Two jobs fall to this piece at the rear of an oven rack: to stop dishes 30 mm high or more from sliding off, and to keep the rack from tipping when it is drawn out. Heights are from the plane of the frame's centre line, widths from the rack's middle. The frame is 5 mm round steel; its rear run is straight to 207.5 mm and its sides' inner faces are at 220 mm. The carrying wires' tops are 5.15 mm up, and the outermost wire ends at 201.8 mm. The oven's guides, 5 mm wide and centred at 214.5 mm, fill the space from 2.5 to 12.5 mm below the plane; the oven walls are at 227 mm. A guide may press down with 25 N on one side, and a dish may push back with 15 N. We build 100,000 racks a year, for use to 300 °C.

One 5 mm S355-grade wire can do both jobs. It forms a long U whose legs go down through the opening beside the outermost carrying wire, then turn outward under the guides as prongs.

The legs are at 206 mm, on the straight part of the rear run and 3.5 mm clear of the guides. The prongs leave 12 mm below the frame for the 10 mm guide and end at 225 mm, short of the wall. The rail's centre is 31 mm up, or 26 mm above the carrying wires, so a 30 mm dish meets it squarely. With free ends, 15 N at mid-rail gives 15 × 412 / 4 / 12.3 = 126 MPa.

Each leg is resistance welded to the inside of the rear run and sinks 1.5 mm, which presses out a collar. The prongs are bent after welding, since they would not pass the opening. All bends have a 10 mm centre-line radius, and the tips are chamfered 0.5 mm.

The model, in OpenSCAD:

```openscad
/*
Guard rail. As welded and bent. The rail keeps dishes on the shelf; the prongs run under the oven's guides and keep it from tipping.
It is drawn upside down: +z is downward in the oven, from the plane of the frame's centre line, and +y is the rear.
*/

$fn = 48;

WIDTH = 450;
DEPTH = 410;
ROD_D = 5;               // frame and guard rail
CORNER_R = 15;           // on the centre line, as are all bend radii
LEG_SPAN = 412;
RAIL_OFFSET = 31;        // from the frame's plane
PRONG_GAP = 12;          // clear between prong and frame: the oven's guide runs here, with 2 of play
GUARD_R = 10;
GUARD_SET_DOWN = 1.5;    // each leg sinks 30% into the rear run
COLLAR_R = 3.3;          // the metal that this presses out round the weld
TIP_CHAMFER = 0.5;
SIDE_X = (WIDTH - ROD_D) / 2;
END_Y = (DEPTH - ROD_D) / 2;
GUARD_Y = END_Y - ROD_D + GUARD_SET_DOWN;
PRONG_Z = PRONG_GAP + ROD_D;
BEND_STEP = 5;           // degrees per facet along a bend

// Path stations are [x, y, heading, rod radius]
function bend(center, r, from, to) =
    let (steps = round(abs(to - from) / BEND_STEP))
    [
        for (i = [0 : steps])
            let (a = from + (to - from) * i / steps)
            [
                center[0] + r * cos(a),
                center[1] + r * sin(a),
                a + 90 * sign(to - from),
                ROD_D / 2
            ]
    ];

// Round rod along a path in the XY plane
module rod(path) {
    n = $fn;
    last = len(path) - 1;
    points = [
        for (p = path, j = [0 : n - 1])
            let (t = 360 * j / n)
            [
                p[0] - p[3] * cos(t) * sin(p[2]),
                p[1] + p[3] * cos(t) * cos(p[2]),
                p[3] * sin(t)
            ]
    ];
    sides = [
        for (i = [0 : last - 1], j = [0 : n - 1], half = [0, 1])
            let (a = i * n + j, b = i * n + (j + 1) % n)
            half == 0 ? [a, a + n, b + n] : [a, b + n, b]
    ];
    caps = [
        [for (j = [0 : n - 1]) j],
        [for (j = [n - 1 : -1 : 0]) last * n + j]
    ];
    polyhedron(points = points, faces = concat(sides, caps));
}

// The frame's rear run and the start of its corners, where the legs are welded on
module frame_rear() {
    rod(concat(
        bend([-SIDE_X + CORNER_R, END_Y - CORNER_R], CORNER_R, 120, 90),
        bend([SIDE_X - CORNER_R, END_Y - CORNER_R], CORNER_R, 90, 60)
    ));
}

guard_path = concat(
    [
        [-WIDTH / 2, PRONG_Z, 0, ROD_D / 2 - TIP_CHAMFER],
        [-WIDTH / 2 + TIP_CHAMFER, PRONG_Z, 0, ROD_D / 2]
    ],
    bend([-LEG_SPAN / 2 - GUARD_R, PRONG_Z - GUARD_R], GUARD_R, 90, 0),
    bend([-LEG_SPAN / 2 + GUARD_R, -RAIL_OFFSET + GUARD_R], GUARD_R, 180, 270),
    bend([LEG_SPAN / 2 - GUARD_R, -RAIL_OFFSET + GUARD_R], GUARD_R, 270, 360),
    bend([LEG_SPAN / 2 + GUARD_R, PRONG_Z - GUARD_R], GUARD_R, 180, 90),
    [
        [WIDTH / 2 - TIP_CHAMFER, PRONG_Z, 0, ROD_D / 2],
        [WIDTH / 2, PRONG_Z, 0, ROD_D / 2 - TIP_CHAMFER]
    ]
);

module collars() {
    for (side = [-1, 1])
        translate([side * LEG_SPAN / 2, (END_Y - GUARD_Y) / 2, 0])
            sphere(r = COLLAR_R);
}

module guard() {
    difference() {
        union() {
            rotate([90, 0, 0])
                rod(guard_path);
            collars();
        }
        translate([0, -GUARD_Y, 0])
            frame_rear();
    }
}

guard();
```
